Inside a gimbal's head, a small camera rides on a drawer of up to 0.9 kg that slides up into two rails and must not fall out while its screws are undone; this part is the drawer's floor, 20 a year. From the end plate that closes the drawer, the rails run from 21 to 187 mm, with grooves 3.3 mm wide, 70.6 mm from floor to floor, and a notch in each at 38 mm, 6.4 long and 1.6 deep; the plate's two feet offer M3 threads at ±30 and 3 mm pins at ±38, 13.5 mm up. The camera has M3 threads on 28 x 40 mm round a point 43 mm up and two holes for 3 mm pins that are pressed into the tray, at -14, 54 mm up, and at 14, 32 mm up; a plug sits at 40 mm on two M2.5 screws 26 mm apart, centred at -2, balance weights hang on two M3 screws 28 mm apart at 185 mm, and the head's room ends at 219 mm.

A 3 mm sheet fits the grooves directly, so the tray is its own slide. It is laser-cut from 6061, then threaded and reamed on the mill.

The latch is cut from the same sheet. On each edge a slot frees a finger 2.5 mm wide, with a barb that drops into the rail's notch. On the way in the finger bends 1.3 mm, 52 mm from its root: 3 × 69,000 × 2.5 × 1.3 / (2 × 52²) = 124 MPa, less than half the yield. The barbs' upper flanks slope at 30° to ease them in; the lower ones, which carry the drawer, stand at 45°. The drawer weighs 9 N. Lower flanks of 30° would hold only 8.6 N without friction and about 13 N with friction of 0.2, so a tug of 4 N beyond its own weight, or a jolt, would let the drawer fall. At 45° they let go where the finger is bent 1.3 mm at 53.7 mm from its root, and presses with 69,000 × 3 × 2.5³ × 1.3 / (4 × 53.7³) = 6.8 N. The pair then holds 14 N without friction and about 20 N with it, so it takes a firm pull, or a jolt, of 11 N beyond the drawer's own weight to free it. The barbs' tips reach further down than up, so that the drawer sinks only 0.2 mm before the steeper flanks meet the notches.

The leading end tapers from 70 to 42 mm to find the rails. The other end widens to 84 mm over the feet. A 44 × 88 mm window saves weight, and smaller openings pass the camera's cable and the other leads.

CAD program (build123d, mm):

```python
"""Payload tray. y points up from the end plate, whose face is y = -103; the tray's middle is x = 2, and the camera sits against z = 0."""

import math
from dataclasses import dataclass, replace
from build123d import *

DOWN = (0, 0, -1)
PITCH = {2.5: 0.45, 3: 0.5, 4: 0.7, 5: 0.8, 6: 1.0}
CLEAR = {2.5: 2.9, 3: 3.4, 4: 4.5, 5: 5.5}
EDGE = 0.3  # lead-in chamfer
PRESS, SLIDE = -0.02, 0.02  # on the hole of an m6 dowel


@dataclass(frozen=True)
class Holes:
    """Like holes: "drill", "ream" or "tap", from their mouths along `into`; head is (d,) countersunk or (d, depth) counterbored."""
    kind: str
    d: float
    mouths: list
    depth: float
    into: tuple = DOWN
    through: bool = False
    head: tuple = ()
    fine: float = 0

    @property
    def pitch(self):
        return self.fine or PITCH[self.d]

    @property
    def core(self):
        return round(self.d - self.pitch, 1 if self.d > 3 else 2) if self.kind == "tap" else round(self.d - 0.2, 1) if self.kind == "ream" else self.d

    @property
    def drilled(self):
        return self.depth + (0 if self.through or self.kind == "drill" else 2 * self.pitch if self.kind == "tap" else 0.7)

    @property
    def from_behind(self):
        """The same through holes, entered at their far ends."""
        return replace(self, mouths=[tuple(Vector(mouth) + Vector(self.into) * self.depth) for mouth in self.mouths], into=tuple(-Vector(self.into)))


def at(points, z):
    return [(x, y, z) for x, y in points]


HEAD_X = 2
HEAD_BELOW = 103
TRAY_T = 3
TRAY_Y = (-94, 102)
TRAY_W = 70
TRAY_WINDOW = (44, 88, 18)
FOOT, FOOT_X, FOOT_PITCH, FOOT_SCREW_H = (16, 6.5, 18), 34, 8, 13.5
TRAY_SCREWS, TRAY_DOWELS = ([(HEAD_X + side * (FOOT_X + out * FOOT_PITCH / 2), FOOT_SCREW_H - HEAD_BELOW) for side in (-1, 1)] for out in (-1, 1))
# The barb's top and ramps are given as (lower, upper); the lower ramp carries the drawer, so it is the steeper one
FINGER_Y, FINGER_W, FINGER_SLOT, BARB_Y, BARB_H, BARB_TOP, BARB_RAMP = (-69, -13), 2.5, 1.7, -65, 1.6, (-1.7, 0.75), (45, 30)
DOCK = (20, 10, 8)
DOCK_PITCH = 26
DOCK_Y = -58
PLUG_SCREWS, SOCKET_SCREWS = ([(i * DOCK_PITCH / 2, DOCK_Y + side * (DOCK[1] / 2 + 0.2)) for i in (-1, 1)] for side in (-1, 1))
LEAD_HOLES, LEAD_HOLE_R, CAMERA_SOCKET = [(HEAD_X + side * 25.5, -79.5) for side in (-1, 1)], 3, (HEAD_X, -81)
CAMERA_Y = -60
CAMERA_DOWELS = [(HEAD_X + side * 14, CAMERA_Y - side * 11) for side in (-1, 1)]
CAMERA_SCREWS = [(HEAD_X + x, CAMERA_Y + y) for x in (-14, 14) for y in (-20, 20)]
WEIGHT_Y = 82
WEIGHT_SCREWS = [(HEAD_X + x, WEIGHT_Y) for x in (-14, 14)]
TRAY_HOLES = [Holes(kind, d, at(points, TRAY_T), TRAY_T, through=True) for kind, d, points in (
    ("tap", 3, WEIGHT_SCREWS), ("tap", 2.5, PLUG_SCREWS), ("ream", 3 + SLIDE, TRAY_DOWELS), ("ream", 3 + PRESS, CAMERA_DOWELS))]


def chamfered(section):
    """The corners of a section, with each chamfer as two of them."""
    points = []
    for k, (r, z, *size) in enumerate(section):
        for other in (section[k - 1], section[(k + 1) % len(section)]) if size else ():
            share = size[0] / math.dist((r, z), other[:2])
            points.append((r + (other[0] - r) * share, z + (other[1] - z) * share))
        if not size:
            points.append((r, z))
    return points


def profile(section):
    with BuildSketch(Plane.XZ) as sketch:
        Polygon(*chamfered(section), align=None)
    return sketch.sketch


def hole_shape(holes):
    r, core, past = holes.d / 2, holes.core / 2, 0.01
    if len(holes.head) == 2:
        wall = [(holes.head[0] / 2, -past), (holes.head[0] / 2, holes.head[1]), (r, holes.head[1])]
    elif holes.head or holes.kind == "ream":
        mouth = holes.head[0] / 2 if holes.head else r + EDGE
        wall = [(mouth + past, -past), (r, mouth - r)]
    else:
        wall = [(r, -past)]
    if holes.through:
        wall += [(r, holes.depth + past), (0, holes.depth + past)]
    else:
        wall += [(r, holes.depth)] + [(core, holes.depth), (core, holes.drilled)] * (core < r) + [(0, holes.drilled + 0.6 * core)]
    with BuildPart() as shape:
        revolve(profile([(0, -past), *wall]), Axis.Z)
    return shape.part


def drill(*groups):
    """Cuts groups of holes into the piece that is being built."""
    for holes in groups:
        shape = hole_shape(holes)
        add([Plane(mouth, z_dir=holes.into).location * shape for mouth in holes.mouths], mode=Mode.SUBTRACT)


edge, (lower, upper) = TRAY_W / 2, [BARB_H / math.tan(math.radians(ramp)) for ramp in BARB_RAMP]
with BuildPart() as part:
    with BuildSketch() as outline:
        with Locations((HEAD_X, sum(TRAY_Y) / 2)):
            Rectangle(TRAY_W, TRAY_Y[1] - TRAY_Y[0])
        chamfer(outline.vertices().group_by(Axis.Y)[-1], 14)
        fillet([v for v in outline.vertices() if v.Y > 0], 4)
        with Locations((HEAD_X, TRAY_SCREWS[0][1])):
            RectangleRounded(2 * FOOT_X + FOOT[0], 2 * (TRAY_SCREWS[0][1] - TRAY_Y[0]), 2)
        for side in (-1, 1):
            slot = HEAD_X + side * (edge - FINGER_W - FINGER_SLOT / 2)
            SlotCenterPoint((slot, (sum(FINGER_Y) - FINGER_SLOT / 2) / 2), (slot, FINGER_Y[1]), FINGER_SLOT, mode=Mode.SUBTRACT)
            with Locations((slot + side * FINGER_W, FINGER_Y[0] - FINGER_SLOT / 2)):
                Rectangle(2 * FINGER_W, FINGER_SLOT, mode=Mode.SUBTRACT)
            barb = [(edge, BARB_TOP[0] - lower), (edge + BARB_H, BARB_TOP[0]), (edge + BARB_H, BARB_TOP[1]), (edge, BARB_TOP[1] + upper)]
            Polygon(*[(HEAD_X + side * x, BARB_Y + y) for x, y in barb[::side]], align=None)
        with Locations((HEAD_X, TRAY_WINDOW[2])):
            RectangleRounded(*TRAY_WINDOW[:2], 8, mode=Mode.SUBTRACT)
        with Locations(CAMERA_SOCKET):
            RectangleRounded(14, 10, 3, mode=Mode.SUBTRACT)
        with Locations(*LEAD_HOLES):
            Circle(LEAD_HOLE_R, mode=Mode.SUBTRACT)
        with Locations(*TRAY_SCREWS, *CAMERA_SCREWS):
            Circle(CLEAR[3] / 2, mode=Mode.SUBTRACT)
    extrude(amount=TRAY_T)
    drill(*TRAY_HOLES)

result = part.part
```
